- Takes the drive from a small pinion in a servo and passes it to a second pinion on its own axis.
- Driving pinion: hardened steel, 9 teeth, module 0.3, 20°, profile shift +0.4, 5.55 mm away. Reduction about 3.1.
- Own pinion: 9 stub teeth, module 0.4, shift +0.4, turned down to 3.8 mm across. They end at a shoulder at height 2.35, counted from the pinion's lower end. The stubs' lower ends are soft.
- Height free for the wheel: 0 to 2.35; another wheel turns just below.
- Round it: a wall at R4.55, and a 2.9 mm shaft whose axis is 6.0 mm away.
- At stall 0.44 N m, 246 rpm running free, in grease.
- Yearly need: 3,000.

At stall the teeth see 0.44 N m / 4.2 mm = 105 N, so I choose 16MnCr5, case hardened. The 5.55 mm centre distance calls for 28 teeth. A profile shift of -0.4 balances the pinion's and brings the outside to 8.76 mm, which clears the wall by 0.17 mm and the passing shaft by the same.

The face is 2.2 mm wide. It rests against the shoulder and leaves 0.15 mm under the wheel.

A round press fit on so small a pinion would have to hold the torque by friction. Instead the hole is broached with teeth that fit the nine stubs, so about 40 MPa of contact pressure carries it. The stubs' tips centre the wheel with 0.005 mm of play. A 45° countersink on the lower face, 0.2 mm wider all round than the stubs, takes their soft ends when they are staked.

The blank is turned and broached, then hobbed and hardened.

The part in build123d (millimetres):

```python
"""Fourth wheel. Its lower face lies at z = 0, which is 0.15 above the lower end of its own pinion."""

from math import acos, cos, pi, radians, sin, tan
from build123d import *

STAGES = {
    1: (0.3, 8, 27, 0.8, 0.018),
    2: (0.3, 9, 28, 0.8, 0.015),
    3: (0.3, 9, 28, 1.3, 0.01),
    4: (0.3, 9, 28, 2.2, 0.01),
    5: (0.4, 9, 21, 3.4, 0.009),
}
MODULE, PINION_TEETH, WHEEL_TEETH, FACE, BACKLASH = ({n: row[k] for n, row in STAGES.items()} for k in range(5))
PRESSURE_ANGLE, SHIFT = 20, 0.4  # pinions are shifted out and wheels in
WHEEL_D = {n: MODULE[n] * (WHEEL_TEETH[n] + 2 - 2 * SHIFT) for n in STAGES}
STUB_D = {2: 2.9, 3: 2.9, 4: 2.9, 5: 3.8}
WHEEL_BORE = {1: 2.3, 2: 2.3, 3: 2.3, 4: 3}
TIP_PLAY, FLANK_PLAY = 0.005, 0.015  # the stubs' tips centre the wheel, and staking swells their flanks tight
STAKE = 0.2
BASE = (Align.CENTER, Align.CENTER, Align.MIN)


def polar(r, angle):
    return r * cos(angle), r * sin(angle)


def teeth(module, count, shift, outside, thinning):
    """Involute teeth on a blank of that outside diameter; one tooth points along X."""
    alpha, pitch = radians(PRESSURE_ANGLE), module * count / 2
    base, root, tip = pitch * cos(alpha), pitch - module * (1.25 - shift), outside / 2
    thickness = module * (pi / 2 + 2 * shift * tan(alpha)) - thinning
    start = max(base, root)
    flank = []
    for r in (start, start + (tip - start) * 0.4, tip):
        roll = acos(base / r)
        flank.append((r, thickness / (2 * pitch) + tan(alpha) - alpha - tan(roll) + roll))
    foot, step = flank[0][1], 2 * pi / count
    with BuildSketch(mode=Mode.PRIVATE) as outline:
        with BuildLine():
            for middle in (k * step for k in range(count)):
                for side in (-1, 1):
                    ThreePointArc(*[polar(r, middle + side * half) for r, half in flank])
                    if start > root:
                        Line(polar(root, middle + side * foot), polar(start, middle + side * foot))
                ThreePointArc(*[polar(tip, middle + side * flank[2][1]) for side in (-1, 0, 1)])
                Line(polar(root, middle + foot), polar(root, middle + step - foot))
        make_face()
    return outline.sketch


def wheel_teeth(stage, over=0):
    return teeth(MODULE[stage], WHEEL_TEETH[stage], -SHIFT, WHEEL_D[stage] + over, BACKLASH[stage])


def wheel_hole(stage):
    """The toothed hole that takes the stubs of the next pinion."""
    n = stage + 1
    with BuildSketch(mode=Mode.PRIVATE) as hole:
        add(teeth(MODULE[n], PINION_TEETH[n], SHIFT, STUB_D[n] + TIP_PLAY, BACKLASH[n] - 2 * FLANK_PLAY))
        Circle(WHEEL_BORE[stage] / 2)
    return hole.sketch


stage = 4

with BuildPart() as wheel:
    with BuildSketch():
        add(wheel_teeth(stage))
        add(wheel_hole(stage), mode=Mode.SUBTRACT)
    extrude(amount=FACE[stage])
    sink = STUB_D[stage + 1] / 2 + STAKE
    Cone(sink, 0, sink, align=BASE, mode=Mode.SUBTRACT)

result = wheel.part
```
